The road wheels and track jack of a tracked mower sit in and under a steel beam. Its outer side needs a guard against stones, clippings and hands, removable for track tensioning.

Datum: the beam's front end (x, rearward), its wall's outer face (y, outward) and its roof's top (z, up).

- M6 threads: in the roof at x = 395 and 535, y = -19; in the wall at x = 34, z = -58.
- A clamp nut stands on the roof at x = 65, y = -29, 9 mm in radius.
- With the track slack, the front idler's rim reaches x = 9, y = 28.
- The track's outer edge is at y = 46, and its belt lies at z = -130.
- The next guard begins at x = 602.
- The road wheels, 62 mm in radius, turn at x = 302, 455 and 610, z = -68; their rims' outer faces are at y = -14.
- The jack's spanner opening is in the wall, x = 160 to 238.
- 300 a year.

The guard must cover the wheels, stay inside the track's edge and come off quickly. One sheet of 2 mm DC01 with a single fold does it: a top that lies on the beam's roof and a wall that hangs outside.

The wall's inner face stands at y = 29, 1 mm outside the idler's rim when that is run right back. It is about 90 mm high and ends some 40 mm above the belt. It stops at x = 600.5, leaving a 1.5 mm seam.

It does not keep hands out from below: the lowest 40 mm of the wheels stay bare, and fingers reach the place where wheel and belt meet, 45 mm behind the wall's outer face. A much lower wall would be hit by the belt's edge when a stone lifts it, so the wall carries a self-adhesive hand-crushing warning sign, 100 mm long and 50 mm high, with the order to stop the tracks before reaching in. It sits to the rear of the slots, opposite the second road wheel, with its middle at x = 455, z = -45; the flat of the wall leaves about 18 mm above and below it. The sign only warns: the gap stays open to fingers.

Three M6 screws hold it, two through the top and one through the wall near the front, where a spacer fills the 29 mm gap. The top is wide at the rear, to reach its screws, and narrow in front, so it passes the clamp nut with about 10 mm to spare. The wall also has two upright slots, 28 × 19 mm.

It is laser-cut, folded and powder-coated, and the sign is stuck on the clean coating last.

The model, in OpenSCAD:

```openscad
// Right beam cover. The origin is the machine's; the brief's datum lies at x = 140, y = 499, z = 156 here.

$fn = 96;
eps = 0.1;

CLEAR_6 = 6.6;  // ISO 273 clearance hole
TRACK_Y = 470;
ROAD_X = 442;
WHEEL_HUB_W = 44;
RING_T = 3;
FRAME_LOW = 66;
BEAM_Y = TRACK_Y + WHEEL_HUB_W / 2 + RING_T;  // inner face of the beam's wall
BEAM_T = 4;
BEAM_Z = 152;
BEAM_FRONT = 140;
BEAM_TOP = BEAM_Z + BEAM_T;
COVER_Y = 528;
COVER_T = 2;
COVER_SEAM = 742;
COVER_GAP = 1.5;
COVER_SCREW = [174, 98];
COVER_TOP_XS = [535, 675];
COVER_TOP_Y = 480;

end = COVER_SEAM - COVER_GAP;
inner = COVER_TOP_Y - 12;
bend_r = COVER_T;  // inside radius of the fold
leg = 8;           // part of the top that the folded section includes

function unit(v) = v / norm(v);

// Points of the arc that rounds corner p, between its neighbours a and b.
function arc(a, p, b, r, steps = $fn / 4) =
    let (u = unit(a - p), v = unit(b - p),
         half = acos(u * v) / 2,
         out = -unit(u + v),
         centre = p - out * r / sin(half),
         mid = atan2(out.y, out.x),
         sweep = (cross(u, v) < 0 ? 1 : -1) * (90 - half))
    [for (i = [0 : steps])
        let (t = mid + sweep * (2 * i / steps - 1))
        centre + r * [cos(t), sin(t)]];

// Polygon from corners [x, y] or [x, y, radius].
module rounded_polygon(corners) {
    n = len(corners);
    xy = [for (c = corners) [c[0], c[1]]];
    polygon([for (i = [0 : n - 1])
        each len(corners[i]) > 2
            ? arc(xy[(i + n - 1) % n], xy[i], xy[(i + 1) % n], corners[i][2])
            : [xy[i]]]);
}

// Extrudes a profile of x and z from the wall's outer side toward -y.
module upright(depth) {
    translate([0, COVER_Y + COVER_T + eps, 0])
        rotate([90, 0, 0])
            linear_extrude(depth) children();
}

// Section of the wall and its fold, along the whole beam.
module folded_section() {
    translate([BEAM_FRONT - 1, 0, 0])
        rotate([90, 0, 90])
            linear_extrude(end - BEAM_FRONT + 2)
                rounded_polygon([
                    [COVER_Y - leg, BEAM_TOP],
                    [COVER_Y, BEAM_TOP, bend_r],
                    [COVER_Y, FRAME_LOW - 1],
                    [COVER_Y + COVER_T, FRAME_LOW - 1],
                    [COVER_Y + COVER_T, BEAM_TOP + COVER_T, bend_r + COVER_T],
                    [COVER_Y - leg, BEAM_TOP + COVER_T]
                ]);
}

module wall() {
    // The front edge slants up to the fold, then runs straight over it.
    fold_x = BEAM_FRONT + 4 * bend_r / (BEAM_TOP - FRAME_LOW);
    intersection() {
        folded_section();
        upright(COVER_T + leg + 1)
            rounded_polygon([
                [fold_x, BEAM_TOP - bend_r],
                [fold_x, BEAM_TOP + COVER_T + 1],
                [end, BEAM_TOP + COVER_T + 1],
                [end, FRAME_LOW + 2],
                [BEAM_FRONT + 4, FRAME_LOW, 18]
            ]);
    }
}

module top() {
    translate([0, 0, BEAM_TOP])
        linear_extrude(COVER_T)
            rounded_polygon([
                [BEAM_FRONT, COVER_Y - bend_r],
                [end, COVER_Y - bend_r],
                [end, inner],
                [COVER_TOP_XS[0] - 50, inner, 8],
                [COVER_TOP_XS[0] - 80, BEAM_Y - 6, 8],
                [BEAM_FRONT, BEAM_Y - 6, 4]
            ]);
}

module slot(length, width) {
    hull()
        for (s = [-1, 1])
            translate([0, s * (length - width) / 2]) circle(d = width);
}

// The hand-crushing sign, 100 x 50, is not drawn; it is stuck on the coated wall's outer face, its middle at x = 595, z = 111.
module right_beam_cover() {
    difference() {
        union() {
            wall();
            top();
        }
        for (x = COVER_TOP_XS)
            translate([x, COVER_TOP_Y, BEAM_TOP - eps])
                cylinder(d = CLEAR_6, h = COVER_T + 2 * eps);
        upright(COVER_T + 2 * eps) {
            for (x = [ROAD_X - 42, ROAD_X])
                translate([x, 101]) slot(28, 19);
            translate(COVER_SCREW) circle(d = CLEAR_6);
        }
    }
}

right_beam_cover();
```
